Design the smaller of the two crossed pins in a cardan joint. It must turn in the yoke, stay fixed in the block, and keep the larger pin from sliding out. There is no room for clips.

From the joint's centre outward:
- The block is 25.9 mm wide with a 7.98 mm bore, countersunk 0.5 mm deep at one end.
- The larger pin lies across it inside the block, with an 8.2 mm cross hole.
- On each side a plain bush of 8.02 mm bore runs from 13 to 20.5 mm.
- The yoke's ears end at 21 mm.

The joint carries up to 4.4 kN and swings ±35°, slowly and often. The pin goes in last, through one ear, with a hand press and without a depth gauge. Make 96 a year.

One plain pin does all three jobs. Its middle, 8.00 mm over 24.9 mm, is pressed into the 7.98 mm bore and passes through the larger pin, which then cannot slide out. Its journals are 7.97 mm, so they pass the first bush freely and run with 0.05 mm of play.

It is 42 mm long, exactly as wide as the yoke. A flat ram pushes it in from the block's countersunk end until the ram meets the ear, and the pin is then in place without measuring. A 1.5 mm taper on each end finds the cross hole.

Each journal bears on 6.5 mm of bush: 2,200 / (8 × 6.5) = 42 MPa. Bending over 3.8 mm from the seat's end gives about 168 MPa.

It is turned from 16MnCr5, case-hardened for wear over a tough core, and ground on the seat and both journals, because the two differ by only 0.03 mm.

CAD program (FreeCAD, mm):

```python
"""Lock pin. As long as the fork is wide: a flat ram presses it until it stops on the ear. Its taper finds the cross pin's hole."""

import FreeCAD as App
import Part
from FreeCAD import Vector

LEAD_IN = 0.5
PIN_PLAY = 0.03  # just looser than f7, so that the leading journal also passes the block's bore
FORK_GAP = 28
EAR_T = 7
FORK_W = FORK_GAP + 2 * EAR_T
YOKE_BUSH = (8, 10, 15, 7.5)
BUSH_FLANGE = 1
BLOCK_W = FORK_GAP - 2 * BUSH_FLANGE - 0.1
LOCK_PIN_D = YOKE_BUSH[0]
LOCK_PIN_TAPER = 1.5


def half_section(*points):
    """Half of a round piece's section, from (diameter, z) corners, to be revolved about Z."""
    corners = [Vector(d / 2, 0, z) for d, z in points]
    return Part.Face(Part.makePolygon(corners + corners[:1]))


journal, end, seat = LOCK_PIN_D - PIN_PLAY, FORK_W / 2, BLOCK_W / 2 - LEAD_IN
half = [(0, end), (journal - 2 * LEAD_IN, end), (journal, end - LOCK_PIN_TAPER), (journal, seat), (LOCK_PIN_D, seat)]
pin = half_section(*half, *[(d, -z) for d, z in half[::-1]]).revolve(Vector(0, 0, 0), Vector(0, 0, 1), 360)

result = pin
Part.show(result)
```
